A mains outlet's moulded body is open behind, and its contacts would be pushed out by a plug. This piece closes the body and backs the contacts. Datum: the body's rear rim and its middle.

- Body: 24 mm square outside at the rim, 21.3 mm inside.
- Its top and bottom walls each have two windows, 4 mm wide, at ±8 mm along the row; their rear edges are 10.1 mm ahead of the rim. Sprung arms occupy the middle ±5 mm of these walls.
- Contact bases lie 5.5 mm ahead of the rim: two at 5.7 mm along the row, 6.35 mm above and below the middle, and one at -6.2 mm on the middle line. Each base is 4.3 mm wide across the row. A tail as wide leads from it back to its wire, within 2.7 mm of the middle along the row, and ends 0.15 mm ahead of the rim.
- Three 2 mm wires run along the row, 2.3 mm ahead of the rim and 6.35 mm apart. They carry different poles and must bear no load.
- Behind the rim, 3 mm is free.
- A plug's blades push their two contacts back with 80 N.
- Make 240,000 a year, in flame-retardant material.

The 80 N has to reach the body's windows without touching the wires. Two ribs, 1.2 mm thick, stand in line with the contacts and end 0.05 mm short of their bases. Where the wires cross, seats 2.6 mm wide leave them 0.3 mm free.

Four hooked legs, 1.8 mm thick, run down outside the body at ±8 mm, clear of the sprung arms. The blades push 5.7 mm off the middle, so the two legs on that side take 34 N each and the other two 6 N each. On about 3.6 x 0.58 mm of catch, 34 N is 16 MPa, well below the 60 MPa or so at which polycarbonate yields. To snap on, a leg bends 0.58 mm over 10.2 mm, a strain of about 1.5%, which polycarbonate stands.

Two more ribs lie between the wires as barriers between the poles.

The piece is injection moulded in flame-retardant polycarbonate. Windows in the 1.6 mm plate, right above the barbs, let blades of the mould form their undersides, so the tool needs no slides.

The part in FreeCAD (millimetres):

```python
"""Outlet cap. z = 0 lies on the body's rear rim, and +z points ahead, into the body."""

from math import radians, tan

import FreeCAD as App
import Part
from FreeCAD import Vector

FIT, PLAY = 0.3, 0.2  # room beside coated sheet, and between mouldings
FACE = 26.4
POLE, BLADE_X, PIN_OFFSET = 6.35, 5.7, 11.9
PIN_X = BLADE_X - PIN_OFFSET
OUTLET_CUT = 25
ROOM = 20.8
RIM_Z = 23.1
CAP_T, FIN = 1.6, 1.2  # the cap's plate; its ribs and windows
LEG_T, LEG_W, LEG_X, LEG_Y, CATCH_Z = 1.8, 3.8, 8, 12.25, 13
CAP_HOOK = (LEG_W, LEG_T, RIM_Z - CATCH_Z + PLAY / 2, 0.65)  # width, thickness, reach, barb
DRAFT, CUT_R = 0.5, 0.8  # of mouldings; the corners of a body and of its opening
HOOK_NOSE = 2
BASE_Z = 17.6
BUS_SEAT = 2.6
BUS_Z = RIM_Z - 2.3
EYE_Z = BUS_Z - BASE_Z
BUS_Y = {"neutral": -POLE, "earth": 0, "live": POLE}


def prism(points, direction):
    """The closed outline through the points, extruded along direction."""
    return Part.Face(Part.makePolygon(points + points[:1])).extrude(direction)


def hook(width, t, reach, barb):
    """A leg that rises from z = 0, with its face on y = 0 and a barb toward +y."""
    lean, top = reach * tan(radians(DRAFT)), reach + HOOK_NOSE
    narrowing = top * tan(radians(DRAFT))
    profile = [(-t, 0), (0, 0), (lean, reach), (lean + barb, reach), (lean + barb, reach + 0.3),
               (lean - 0.2, top), (narrowing - t, top)]
    leg = prism([Vector(-width / 2, y, z) for y, z in profile], Vector(width, 0, 0))
    outline = [(-width / 2, 0), (width / 2, 0), (width / 2 - narrowing, top), (narrowing - width / 2, top)]
    sides = prism([Vector(x, -2 * t, z) for x, z in outline], Vector(0, 4 * t, 0))
    return leg.common(sides)


def rib(x, y, length, width, height):
    """A drafted rib that rises from z = 0, centred on (x, y), with its length along x."""
    inset = height * tan(radians(DRAFT))
    a, b = length / 2, width / 2
    wedge = Part.makeWedge(-a, 0, -b, inset - b, inset - a, a, height, b, b - inset, a - inset)
    wedge.rotate(Vector(0, 0, 0), Vector(1, 0, 0), 90)
    wedge.translate(Vector(x, y, 0))
    return wedge


def bus_seats(z, depth):
    """Three round-bottomed slots along x, `depth` to each side of z."""
    r, x = BUS_SEAT / 2, -FACE / 2
    low, high = z - depth, z + depth
    seats = []
    for y in BUS_Y.values():
        bottom = Part.Arc(Vector(x, y - r, low), Vector(x, y, low - r), Vector(x, y + r, low)).toShape()
        walls = Part.makePolygon([Vector(x, y + r, low), Vector(x, y + r, high),
                                  Vector(x, y - r, high), Vector(x, y - r, low)])
        outline = Part.Wire([bottom] + walls.Edges)
        seats.append(Part.Face(outline).extrude(Vector(FACE, 0, 0)))
    return Part.makeCompound(seats)


plate_x, plate_y = OUTLET_CUT - 2 * FIT, 2 * (LEG_Y + LEG_T)
plate = Part.makeBox(plate_x, plate_y, CAP_T, Vector(-plate_x / 2, -plate_y / 2, -CAP_T))
plate = plate.makeFillet(CUT_R, [e for e in plate.Edges if e.BoundBox.ZLength > CAP_T / 2])
windows = [  # the mould reaches the barbs through these
    Part.makeBox(LEG_W, FIN, CAP_T, Vector(x - LEG_W / 2, y - FIN / 2, -CAP_T))
    for x in (-LEG_X, LEG_X)
    for y in (FIN / 2 - LEG_Y, LEG_Y - FIN / 2)
]
cap = plate.cut(Part.makeCompound(windows))

leg = hook(*CAP_HOOK)
legs = []
for x in (-LEG_X, LEG_X):
    placed = leg.translated(Vector(x, -LEG_Y, 0))
    legs += [placed, placed.rotated(Vector(0, 0, 0), Vector(0, 0, 1), 180)]

rib_height = RIM_Z - BASE_Z - 0.05
barriers = [  # barriers between the wires
    rib(0, y, ROOM - PLAY, FIN, rib_height) for y in (-POLE / 2, POLE / 2)
]
saddles = [  # saddles that back the contacts in line with the plug's blades and pin
    rib(x, 0, FIN, ROOM - 1, rib_height) for x in (BLADE_X, PIN_X)
]
cap = cap.multiFuse(legs + barriers + saddles).cut(bus_seats(RIM_Z - BASE_Z, EYE_Z))

result = cap.removeSplitter()
Part.show(result)
```
